- A robot's stand turns on its foot. This part holds the fixed mark against which the stand's zero position is read.
- Datum: the turning axis, and the top of a flat pad on the foot. The pad is 66 mm wide and reaches from radius 187.5 to 211. It has two M6 threads, 12 mm deep and 38 mm apart, on a line 199 mm from the axis.
- The stand's rim has a radius of 176 and its underside is 88 mm above the pad. A 3 mm dot on the rim, 95 mm up, is the moving mark.
- Between pad and axis stands a gear cover: radius 184 at the pad, 179 at 11 mm up, narrowing to 163 at 59 mm.
- No working load, only knocks and the fitter's hand. Dust and oil mist.
- 1,000 needed yearly.

The fixed mark has to come close under the rim, but the gear cover is in the way of a straight post. The bracket therefore starts outside radius 188, 4 mm clear of the cover, and leans inward as it rises.

Its top is 83 mm above the pad, which leaves 5 mm to the turning stand. A 3 mm dot drilled there at radius 178 lies 2 mm outside the rim, where it can be seen beside the moving one.

It is milled from a block of 6061-T6, tumbled and painted. The leaning side profile is one contour cut. Two pockets from above then form a foot 10 mm thick for two M6 screws, 38 mm apart. Between them a rib 22 mm wide and 21 mm deep at the foot stiffens the upright, because only 2 mm of web is left behind each screw.

The model, in CadQuery:

```python
"""Zero bracket. Reaches up to the stand's rim, where the stand's zero is read.
Z is the turning axis and starts at the floor, so the pad's top is at 193. The bracket stands on the -Y side."""

import math
import cadquery as cq

CLEARANCE = {3: 3.4, 4: 4.5, 5: 5.5, 6: 6.6, 8: 9, 10: 11, 12: 13.5}
PAD_TOP = 193
ZERO_SCREWS = [(-19, -199), (19, -199)]
PLINTH_R = 176


def zero_mark(point, start, end, d=3):
    """A drilled dot. At the zero it stands in line with the one on the stand's rim."""
    depth = start - end
    tip = d / 2 * math.tan(math.radians(20))
    return (
        cq.Workplane("XZ", origin=(*point, start))
        .polyline([(0, 0), (d / 2, 0), (d / 2, -depth), (0, -depth - tip)])
        .close()
        .revolve(360, (0, 0, 0), (0, 1, 0))
    )


# corners (y, z, r) of the side outline
corners = [(-209, PAD_TOP, 1), (-188, PAD_TOP, 1), (-188, 215, 12), (-171.5, 276, 1), (-183, 276, 2), (-209, 208, 4)]
piece = cq.Workplane("YZ").polyline([(y, z) for y, z, r in corners]).close().extrude(31, both=True)
for y, z, r in corners:
    piece = piece.edges(cq.selectors.NearestToPointSelector((0, y, z))).fillet(r)

pockets = (
    cq.Workplane("XY", origin=(0, 0, PAD_TOP + 10))
    .pushPoints([(-28, -207.5), (28, -207.5)])
    .rect(34, 35)
    .extrude(260 - (PAD_TOP + 10))
    .edges("|Z")
    .fillet(8.5)
)
piece = piece.cut(pockets)

screws = (
    cq.Workplane("XY", origin=(0, 0, PAD_TOP - 1))
    .pushPoints(ZERO_SCREWS)
    .circle(CLEARANCE[6] / 2)
    .extrude(11)
)
piece = piece.cut(screws)

piece = piece.cut(zero_mark((0, -PLINTH_R - 2), 276, 274))

result = piece
```
